Design the removable top of a small indoor robot, which carries a lidar, a stop button and a 2 kg load. Take x from the middle plane, y from the front edge and z from the ground. The side walls' outer faces are at x ±50, their tops at z 167 and their rear ends at y 261. The lid rests at z 169, on two fingers at x ±46.5, y 8 to 14, and on a rear flange from y 239.5. M3 threads wait at x ±30, y 245.5 and, in the sides, at y 6.5, z 148.5. The lidar stands at x 0, y 91, on three M2.5 screws on a 42 mm circle, at 42, 162 and 282 degrees from +x toward +y, and its 8 x 11 mm plug passes down at x -15, y 78. The 16 mm stop switch is at x 18, y 151. The load takes M4 threads at x ±40, y 100 and 180. Ten plugs for 16 mm holes close the sides at z 155, y 58.5, 88, 142.5, 184.5 and 241; behind each the wall has a notch 19 mm wide, open at the top, that clears the plug's legs. A hand may lean on the middle with 200 N. Yearly need: 300.

A flat 2 mm sheet would sag over the 225 mm between its rests, so the sides fold down into skirts and make a channel 30 mm deep. Leaning with 200 N gives about 11,100 N mm. Where the 16 mm side holes weaken the skirts, the section has 565 mm³, so the lengthwise stress is 20 MPa. Between the skirts the flat top carries up to 5,000 N mm on some 100 mm of its length, or 75 MPa, under half the yield of 5052.

The lid is laser-cut and folded: at 300 a year no press tool pays. The skirts' inner faces stand 0.3 mm outside the walls and guide the lid down. At the rear each skirt has a tail, 16 mm high, that turns in round the wall's end. The tails are bent first, then the skirts.

The lead's hole is 14 mm, so that the lidar's plug passes it whole. The load's four holes are 5.4 mm, for clinch nuts, because 2 mm of aluminium is too thin for an M4 thread.

CAD program (CadQuery, mm):

```python
"""Lid."""

import math
import cadquery as cq

SHEET = 2
BEND_R = 2  # inside radius, the least that this alloy takes
OUTER_R = SHEET + BEND_R
WIDTH = 100
TOP = 171
WALL_X = WIDTH / 2
EASE_R = 2  # corners that a hand meets
M25_CLEAR = 2.9
M3_CLEAR = 3.4
PANEL_SCREW_Y, PANEL_SCREW_Z = 6.5, (37, 148.5)
LID_X = WALL_X + 0.3 + SHEET
LID_LENGTH, SKIRT_Z, SKIRT_CORNER_R, SKIRT_TAIL_R = 266, 141, 3, 7
GUARD_Y, GUARD_Z = 272, (150, 166)
GUARD_X = 40  # how far the skirts' tails turn in
PAYLOAD_Y, PAYLOAD_PATTERN, PAYLOAD_HOLE = 140, (80, 80), 5.4
STOP_AT, STOP_D = (18, 151), 16  # x, y on the lid: the button stays below the lidar's scan, and a push straight down on it can't tip the robot
DOME_Z = 155
DOME_HOLE = 16
SIDE_DOMES_Y = (58.5, 88, 142.5, 184.5, 241)
REAR_SCREWS = [(x, 245.5) for x in (-30, 30)]
LIDAR_Y = 91
LIDAR_FOOT_R = 21
LIDAR_TURN = 222
LIDAR_LEAD_R = 20
GROMMET_HOLE = 14
LIDAR_FEET = [LIDAR_TURN + a for a in (60, 180, 300)]


def polar(r, angle, y=0):
    return r * math.cos(math.radians(angle)), y + r * math.sin(math.radians(angle))


def span(x0, x1, y0, y1, z0, z1):
    """A box between three pairs of limits."""
    return cq.Workplane("XY", origin=(x0, y0, z0)).box(x1 - x0, y1 - y0, z1 - z0, centered=False)


PAYLOAD_NUTS = [(a * PAYLOAD_PATTERN[0] / 2, PAYLOAD_Y + b * PAYLOAD_PATTERN[1] / 2) for a in (-1, 1) for b in (-1, 1)]
LIDAR_SCREWS = [polar(LIDAR_FOOT_R, a, LIDAR_Y) for a in LIDAR_FEET]
GROMMET_AT = polar(LIDAR_LEAD_R, LIDAR_TURN, LIDAR_Y)

inside, under, tail = LID_X - SHEET, TOP - SHEET, GUARD_Y - OUTER_R

section = (
    span(-LID_X, LID_X, 0, LID_LENGTH, TOP - OUTER_R - 1, TOP)
    .edges("|Y and >Z").fillet(OUTER_R)
    .cut(span(-inside, inside, 0, LID_LENGTH, SKIRT_Z, under).edges("|Y and >Z").fillet(BEND_R))
)

skirt_holes = (
    cq.Workplane("YZ", origin=(inside, 0, 0))
    .pushPoints([(y, DOME_Z) for y in SIDE_DOMES_Y]).circle(DOME_HOLE / 2)
    .pushPoints([(PANEL_SCREW_Y, PANEL_SCREW_Z[1])]).circle(M3_CLEAR / 2)
    .extrude(SHEET)
)
skirt = (
    span(inside, LID_X, 0, tail, SKIRT_Z, GUARD_Z[1])
    .edges("|X and <Y and <Z").fillet(SKIRT_CORNER_R)
    .edges("|X and >Y and <Z").fillet(SKIRT_TAIL_R)
    .cut(span(inside, LID_X, tail - 1, tail, SKIRT_Z, GUARD_Z[0]))
    .cut(skirt_holes)
)

# the skirt's tail turns in round the wall's end
guard = (
    span(GUARD_X, LID_X, tail - 1, GUARD_Y, *GUARD_Z)
    .edges("|Z and >X and >Y").fillet(OUTER_R)
    .cut(span(GUARD_X, inside, tail - 1, GUARD_Y - SHEET, *GUARD_Z).edges("|Z and >X and >Y").fillet(BEND_R))
    .edges("|Y and <X").fillet(EASE_R)
)

side = skirt.union(guard)
lid = section.union(side).union(side.mirror("YZ"))

# holes in the top
top_holes = (
    cq.Workplane("XY", origin=(0, 0, under))
    .pushPoints(REAR_SCREWS).circle(M3_CLEAR / 2)
    .pushPoints(LIDAR_SCREWS).circle(M25_CLEAR / 2)
    .pushPoints([GROMMET_AT]).circle(GROMMET_HOLE / 2)
    .pushPoints(PAYLOAD_NUTS).circle(PAYLOAD_HOLE / 2)
    .pushPoints([STOP_AT]).circle(STOP_D / 2 + 0.2)
    .extrude(SHEET)
)

result = lid.cut(top_holes)
```
